- Job: close the blind end of a 25 mm air cylinder at up to 10 bar and hold its elastic stop.
- Measure outward from the cap's inner face.
- The bore is 25 up to 2.8, then widens at 30° to a 26 seat. A circlip's inner face stands at 4.4, its lugs reaching in to 17.8 diameter. The cylinder's end face is at 7.5, and nothing may pass it.
- O-ring: 22.5 x 1.5.
- The stop ring is 3.5 thick. Its 15 bore lip, 1.2 thick, snaps onto the cap; above the lip its bore is 16.6.
- The piston stops on that ring. Its rod end and nut, 11.55 across corners, then reach to 2.9, and further as the ring gives. Metal must not meet before 1.2 of squeeze.
- Each knock pushes outward with up to 1,750 N.
- Quantity: 4,000 yearly.

The difficulty is depth. With the ring squeezed by 1.3, where the piston meets the cap's hub, the rod's end reaches 4.2, close to the circlip's 4.4. A room 12.5 across and 7 deep from the hub's end stops at 4.8, which leaves 0.6. That is already past the circlip's face, so a 15.6 boss, 2.8 high, stands inside the circlip and gives the room a 2.4 floor. It ends 0.3 short of the cylinder's end face.

The O-ring's groove fits between 0.8 and 2.8, just within the 25 bore. Its 22.6 root squeezes the ring 20%. Outside it, a 25.9 rim passes the knock to the circlip.

The hub is 2.2 high, with a 15 neck under a 16.2 collar for the stop ring's lip. It meets the piston only after 1.3 of squeeze.

All of this is round, so the cap is turned from 6061-T6 bar and anodised.

The part in FreeCAD (millimetres):

```python
"""Rear cap."""

import math
import FreeCAD as App
import Part
from FreeCAD import Vector

BORE = 25
EDGE = 0.3  # broken edges, and the mouths of holes
SEAT_ANGLE = 30
CAP_D, CAP_RIM = 25.9, 0.6  # the rim, between the seat's cone and the circlip
CAP_PILOT_D, BOSS_D = 24.9, 15.6  # the pilot centres the cap in the cylinder bore and carries its O-ring
REAR_LAND = 4.4
REAR_BOSS = 2.8
CAP_GROOVE_D, CAP_GROOVE_W, CAP_GROOVE_AT = 22.6, 2, 1.6  # from the circlip's face
HUB_D, HUB_NECK, HUB_L, COLLAR_D, COLLAR_LEAD = 15, 1.3, 2.2, 16.2, 0.5  # the cushion ring snaps over the collar
NUT_ROOM_D, NUT_ROOM = 12.5, 7  # in the rear cap
CAP_CONE = (CAP_D - CAP_PILOT_D) / 2 / math.tan(math.radians(SEAT_ANGLE))

ORIGIN, AXIS_Z = Vector(0, 0, 0), Vector(0, 0, 1)


def half_section(*points):
    """A half section (radius, z), to be revolved about z."""
    corners = [Vector(r, 0, z) for r, z in points]
    return Part.Face(Part.makePolygon(corners + corners[:1]))


def sunk(d, depth, mouth=EDGE):
    """A flat-bottomed hole below z = 0, with a chamfered mouth."""
    section = half_section((0, 0), (d / 2 + mouth, 0), (d / 2, -mouth), (d / 2, -depth), (0, -depth))
    return section.revolve(ORIGIN, AXIS_Z, 360)


def groove(root_d, z, width):
    """The half section of an outside groove from z to z + width."""
    return half_section((root_d / 2, z), (BORE, z), (BORE, z + width), (root_d / 2, z + width))


def cap_blank(land, boss):
    """The cap before the room for the nut is sunk. The inner face is z = 0; the cushion's hub lies below it, the pilot, the rim and the boss above."""
    r, pilot, rim = CAP_D / 2, CAP_PILOT_D / 2, land - CAP_RIM
    section = half_section((0, -HUB_L), (COLLAR_D / 2 - COLLAR_LEAD, -HUB_L), (COLLAR_D / 2, COLLAR_LEAD - HUB_L), (COLLAR_D / 2, 0),
                           (pilot - EDGE, 0), (pilot, EDGE), (pilot, rim - CAP_CONE), (r, rim),
                           (r, land - EDGE), (r - EDGE, land), (BOSS_D / 2, land), (BOSS_D / 2, land + boss - EDGE), (BOSS_D / 2 - EDGE, land + boss), (0, land + boss))
    cap = section.revolve(ORIGIN, AXIS_Z, 360)
    cap = cap.cut(groove(HUB_D, -HUB_NECK, HUB_NECK).revolve(ORIGIN, AXIS_Z, 360))
    cap = cap.cut(groove(CAP_GROOVE_D, land - CAP_GROOVE_AT - CAP_GROOVE_W, CAP_GROOVE_W).revolve(ORIGIN, AXIS_Z, 360))
    return cap.removeSplitter()


HUB_END = App.Placement(Vector(0, 0, -HUB_L), App.Rotation(Vector(1, 0, 0), 180))

cap = cap_blank(REAR_LAND, REAR_BOSS)
cap = cap.cut(sunk(NUT_ROOM_D, NUT_ROOM).transformed(HUB_END.toMatrix()))

result = cap.removeSplitter()
Part.show(result)
```
